We want a robot's control electronics on one carrier that is loaded and wired on the bench, then dropped in from above. From its centre, x along the robot, it sits on four M4 standoffs at (±205, ±57), 6.5 above the floor, in a space 470 by 136. All units screw down from above with M4 and have feet 3 thick. A wheel driver, 150 × 96, has holes at x = −213 and −73, y = ±35. A steering driver, 118 × 76, has them at x = 104 and 212, y = ±25. A converter has them at (62, ±50), a relay at x = 108 and 182, y = −52, and a fuse at x = 101 and 149, y = 52. The controller board stands 6 clear on M3 press-in standoffs at x = −56 and 20, y = ±54. Together they weigh a bit over 1 kg. Build 100 a year, as light as is sensible.

Nobody can hold a nut under a tray that stands 6.5 mm off the floor, so the 14 unit screws need threads in the tray itself. That sets the thickness: 4 mm of 5052-H32 gives M4 one diameter of thread, enough for units this light. The plate is 444 × 130, which takes in every screw.

At 4 mm the blank weighs 0.62 kg, more than stiffness needs. So I cut a window under each driver, 112 × 72 and 80 × 52, and one of 96 × 64 under the board. The units still stand on a ledge all round, where their screws are. The windows take out 0.2 kg, about a third.

It is laser-cut flat, then the unit holes are tapped. The board's M3 standoffs are pressed into 4.2 mm holes, and four 4.5 mm holes take the mounting screws.

CAD program (CadQuery, mm):

```python
"""Control tray."""

import cadquery as cq

CLEAR = {3: 3.4, 4: 4.5, 5: 5.5, 6: 6.6, 8: 9, 10: 11}  # ISO 273 medium
M3_STANDOFF_D = 4.2
TRAY = (444, 130, 4)
TRAY_LEDGE = (19, 12)
TRAY_SCREWS = [(x, y) for x in (-205, 205) for y in (-57, 57)]
WHEEL_DRIVER, STEER_DRIVER = (150, 96, 31, 140, 70), (118, 76, 34, 108, 50)
CONVERTER = (110, 56, 25, 100, 0)
STOP_RELAY = (84, 24, 40, 74, 0)
OUTLET_FUSE = (58, 20, 16, 48, 0)
WHEEL_DRIVER_AT, STEER_DRIVER_AT = (-143, 0, 0), (158, 0, 0)
CONVERTER_AT, BOARD_AT = (62, 0, 90), (-18, 0, 90)
STOP_RELAY_AT = (145, -52, 0)
OUTLET_FUSE_AT = (125, 52, 0)
BOARD = (116, 84, 1.6)
BOARD_PITCH = (108, 76)


def four_ways(points):
    return sorted({(a * x + 0, b * y + 0) for x, y in points for a in (-1, 1) for b in (-1, 1)})


def unit_screws(unit, at):
    x, y, turn = at
    places = four_ways([(unit[3] / 2, unit[4] / 2)])
    return [(x - v, y + u) if turn else (x + u, y + v) for u, v in places]


BOARD_STANDOFFS = unit_screws((*BOARD, *BOARD_PITCH), BOARD_AT)
DRIVER_SCREWS = unit_screws(WHEEL_DRIVER, WHEEL_DRIVER_AT) + unit_screws(STEER_DRIVER, STEER_DRIVER_AT)
CONTROL_SCREWS = (DRIVER_SCREWS + unit_screws(CONVERTER, CONVERTER_AT) + unit_screws(STOP_RELAY, STOP_RELAY_AT)
                  + unit_screws(OUTLET_FUSE, OUTLET_FUSE_AT))


def rounded_plate(length, width, radius):
    return cq.Workplane("XY").rect(length, width).extrude(-TRAY[2]).edges("|Z").fillet(radius)


def tray(screws):
    plate = rounded_plate(*TRAY[:2], 5)
    for (length, width, *_), at in ((WHEEL_DRIVER, WHEEL_DRIVER_AT), (STEER_DRIVER, STEER_DRIVER_AT)):
        # each driver stands on a ledge round a window
        window = rounded_plate(length - 2 * TRAY_LEDGE[0], width - 2 * TRAY_LEDGE[1], 8)
        plate = plate.cut(window.translate((at[0], at[1], 0)))
    return (
        plate
        .pushPoints(TRAY_SCREWS).hole(CLEAR[4])
        .pushPoints(screws).hole(4)
    )


# a window under the board
board_window = (
    rounded_plate(*[pitch - TRAY_LEDGE[1] for pitch in BOARD_PITCH], 8)
    .rotate((0, 0, 0), (0, 0, 1), BOARD_AT[2])
    .translate((BOARD_AT[0], BOARD_AT[1], 0))
)

result = (
    tray(CONTROL_SCREWS)
    .cut(board_window)
    .pushPoints(BOARD_STANDOFFS).hole(M3_STANDOFF_D)  # M3 self-clinching standoffs
)
```
